- Closes the output end of a robot's hollow waist gear, and carries the thin tube that keeps cables off the spinning motor shaft. Turns with the output.
- Datum: the gear's output face, z downward into the gear, mm.
- Output: recess Ø85.5, 2.05 deep, with an O-ring 82 × 1 in its floor. The torso covers the face outside Ø70.
- Tube: Ø40 outside, Ø39 inside, bonded in from below.
- A lip seal for a 45 mm shaft sits at z 3.5 to 7.5 in the gear's input, which spins at 3,000 rpm. It is met on assembly from above.
- The motor shaft's mouth is Ø46 and its floor lies at z 15.3; nothing may touch it.
- Two 15 mm cable bundles pass through and rub on the edge.
- Grease on one side, cables on the other. 100 a year.

The seal sets the material. Its lip runs at π × 0.045 × 3,000/60 = 7 m/s, too fast for a soft or rough track. I turn the part from C45, then harden and grind the sleeve.

The sleeve is Ø45 and ends at z 14.5, which leaves 0.8 mm above the shaft's floor and 0.5 all round. Its last 2.5 mm taper by 0.7 in radius, so the lip is opened gently when the part is pushed in.

The flange is 2 mm thick and fills the recess with 0.03 mm of play. That centres the sleeve. It is bonded there, presses on the O-ring, and the torso backs its rim, so grease pressure cannot lift it.

The tube has a 12.5 mm long seat with 0.06 mm for glue, and stops against a lip of its own bore. The cables therefore meet no step. The mouth above is rounded for them with a smooth 1.2 mm radius, which runs out level in the face. Two chamfers in the same space would leave a corner of 135° between them, on which the cables would chafe.

CAD program (CadQuery, mm):

```python
"""Liner flange 32. Closes the gear: it is piloted and bonded in the output, on an O-ring, and the driven link backs it. The inner seal runs on its hardened and ground sleeve. z = 0 is the output face as in the brief, but z points up here, so depths in the gear are negative."""

import cadquery as cq

WAVE_Z = -3.5
LINER_T = 2
LINER_WALL = 0.5
LINER_PLAY = 0.03
MOUTH_R = 1.2  # of the cable way's end, on which the cables rub
SLEEVE_RAMP = (0.7, 2.5)
GLUE_GAP = 0.06

gear_d = 81
wave_l = 11
liner_d = 40
liner_seal = (45, 52, 4)  # bore, outside and width of the thin-section seal on the liner's sleeve

collar_z = WAVE_Z - wave_l
liner_bore = liner_d - 2 * LINER_WALL
liner_flange_d = gear_d + 4.5
sleeve_d = liner_seal[0]


def liner_flange_outside():
    """From the sleeve's ramp over the seal's track to the pilot."""
    sleeve, pilot, (rise, length) = sleeve_d / 2, (liner_flange_d - LINER_PLAY) / 2, SLEEVE_RAMP
    return [(sleeve - rise, collar_z), (sleeve, collar_z + length), (sleeve, -LINER_T), (pilot, -LINER_T), (pilot, 0)]


def liner_flange_inside():
    """From the tube's seat to the mouth of the cable way, still with a sharp corner."""
    seat_r = (liner_d + GLUE_GAP) / 2
    return [(seat_r, collar_z), (seat_r, -LINER_T), (liner_bore / 2, -LINER_T), (liner_bore / 2, 0)]


result = (
    cq.Workplane("XZ")
    .polyline(liner_flange_outside() + liner_flange_inside()[::-1])
    .close()
    .revolve(360, (0, 0, 0), (0, 1, 0))
    .faces(">Z")
    .edges(cq.selectors.RadiusNthSelector(0))
    .fillet(MOUTH_R)
)
```
